A toy car that floats has its battery in a well, and this lid keeps the water out. Children's parents will open it for every charge, so it should go in either way round.

Take z = 0 at the well's mouth and the middle of the well as centre. The mouth is 18 × 51.3 with 3 mm corners, narrows 0.7° a side going down, and has a small lead-in. The seal is a ring of 1.6 mm cord. The battery's plug lies just below: x -0.7 to 6.3, y -12 to 12.4, top at z -0.8. A cover above has two 12 mm wide ribs at y ±15, ending at z 1.8, and leaves at least 5.6 mm of height at the middle. The lid is pulled by a 1.5 mm wire loop, 17 wide and 22 long to the middle of the wire, whose turned-in ends stand 6 mm apart. Splash and short dips, salt water too. 100,000 a year.

Nothing presses hard on this lid, so a face seal would depend on the cover above. I make it a plug instead and squeeze the ring sideways against the well.

The spigot is 5.8 mm deep with 0.2 mm of play. Its groove leaves 1.35 mm at the mouth for the 1.6 mm cord, a squeeze of 0.25 mm or a little more. The groove runs from 1.3 to 3.6 mm down, below the lead-in. A 1.6 mm flange stops the lid at the mouth and stays 0.2 mm under the cover's ribs.

The spigot is hollow up to the flange, which makes room for the battery's plug. A central lug, which stands 3.1 mm above the flange, has a hole in each end for the wire loop, which folds flat to either side. The lid is symmetrical, so it can't go in the wrong way.

It is moulded in ABS. The groove is an undercut, so a slide on each side forms half of it and carries the pin for the wire's hole.

The model, in CadQuery:

```python
"""Battery lid. A plug with a grooved spigot, alike both ways round. z = 0 lies under its flange."""

import math
import cadquery as cq

PIN_DRAFT = 0.55
WELL_HALF = 9
WELL_Y = (52, 103.3)
WELL_CORNER_R = 3
LID_T, LID_SPIGOT_L, LID_CORD, LID_SQUEEZE = 1.6, 5.8, 1.6, 0.25  # the lid's ring is squeezed sideways, between spigot and well
LID_PLAY, LID_GROOVE = 0.2, (1.3, 3.6)  # the ring's groove, from and to, under the flange
LID_LUG, LID_LUG_H = (12, 4.6), 3.2
BAIL_D = 1.5
BAIL_HALF = 8.5
BAIL_R = 2
BAIL_PIN_L = 3.5
BAIL_Z = LID_T + 1.1


def slope(degrees):
    return math.tan(math.radians(degrees))


def well_plan(out):
    """The outline of the battery well's mouth, moved outward."""
    width, length = 2 * (WELL_HALF + out), WELL_Y[1] - WELL_Y[0] + 2 * out
    return cq.Sketch().rect(width, length).vertices().fillet(WELL_CORNER_R + out).reset()


floor, (start, end) = LID_CORD - LID_SQUEEZE, LID_GROOVE

flange = cq.Workplane("XY").placeSketch(well_plan(1.3)).extrude(LID_T, taper=1)
spigot = (
    cq.Workplane("XY")
    .placeSketch(well_plan(-LID_PLAY))
    .extrude(-LID_SPIGOT_L, taper=1)
    .faces("<Z")
    .edges()
    .chamfer(0.4)
)
groove = (
    cq.Workplane("XY", origin=(0, 0, -start))
    .placeSketch(well_plan(0))
    .extrude(start - end)
    .cut(cq.Workplane("XY", origin=(0, 0, -start)).placeSketch(well_plan(-floor)).extrude(start - end))
)
hollow = (
    cq.Workplane("XY", origin=(0, 0, -LID_SPIGOT_L))
    .placeSketch(well_plan(-floor - 1.1))
    .extrude(LID_SPIGOT_L, taper=1)
)

w, length = LID_LUG
lug = cq.Workplane("XY", origin=(0, 0, LID_T - 0.1)).rect(w, length).extrude(LID_LUG_H, taper=2)
lug_core = cq.Workplane("XY").rect(2.8, 2.4).extrude(LID_LUG_H, taper=2)

pin_start = w / 2 + 0.1
pin_l = pin_start - (BAIL_HALF - BAIL_R - BAIL_PIN_L - 0.4)
pin_r = (BAIL_D + 0.3) / 2
pin_hole = cq.Workplane(
    obj=cq.Solid.makeCone(
        pin_r,
        pin_r - pin_l * slope(PIN_DRAFT),
        pin_l,
        cq.Vector(pin_start, 0, BAIL_Z),
        cq.Vector(-1, 0, 0),
    )
)

result = (
    flange.union(spigot)
    .cut(groove)
    .cut(hollow)
    .union(lug)
    .cut(lug_core)
    .cut(pin_hole)
    .cut(pin_hole.mirror("YZ"))
)
```
